- Ties two frames of a conveyor stand together near the floor, so that the stand can't rack lengthwise.
- Neighbours: 60 mm square tubes, upright legs for one rail and cross ties for the other. The clear gap between them is 1,480 mm.
- The rail's axis is 87 mm above the floor, level with the cross ties.
- People step on it: 1,000 N at mid-length, with a sag under 3 mm.
- The floor is hosed daily, and dirt must not lodge inside.
- 30 a year.

The step load sizes this rail. I use the 60 mm square tube of the legs and ties, so their outer faces lie flush. The weld runs right round, which also seals the ends.

With a 2 mm wall, I is 245,000 mm⁴. Taken as simply supported, 1,000 N at the middle gives 370 Nm, 45 MPa and 1.4 mm of sag. The welded ends make the real sag smaller. A thicker wall would only add weight.

The tube is 304 and has 6 mm outer corner radii. Both ends are sawn square to 1,480 mm. It needs no holes or copes, and its underside stays 57 mm above the floor for the hose. The flat of each neighbour is only 48 mm wide, so two walls of each end stand over its rounded corners. The gap there grows from 1.5 mm at the inside of the wall to 6 mm at the outside; the welder must fill it with rod along its whole length, or the ends aren't sealed.

The model, in CadQuery:

```python
"""Stand left rail."""

import cadquery as cq

STAND, STAND_WALL, STAND_R = 60, 2, 6
STAND_X = (-1765, -225, 1285, 1800)


def square_tube(width, wall, r, length):
    """A length of square tube along x, about its middle."""
    inner = width - 2 * wall
    bore = cq.Workplane("XY").box(length, inner, inner).edges("|X").fillet(r - wall)
    return cq.Workplane("XY").box(length, width, width).edges("|X").fillet(r).cut(bore)


LOW_RAILS = dict(zip(("left rail", "low rail", "right rail"), zip(STAND_X, STAND_X[1:])))  # the legs between which each lies
STAND_LENGTHS = {kind: b - a - STAND for kind, (a, b) in LOW_RAILS.items()}
kind = "left rail"

result = square_tube(STAND, STAND_WALL, STAND_R, STAND_LENGTHS[kind])
```
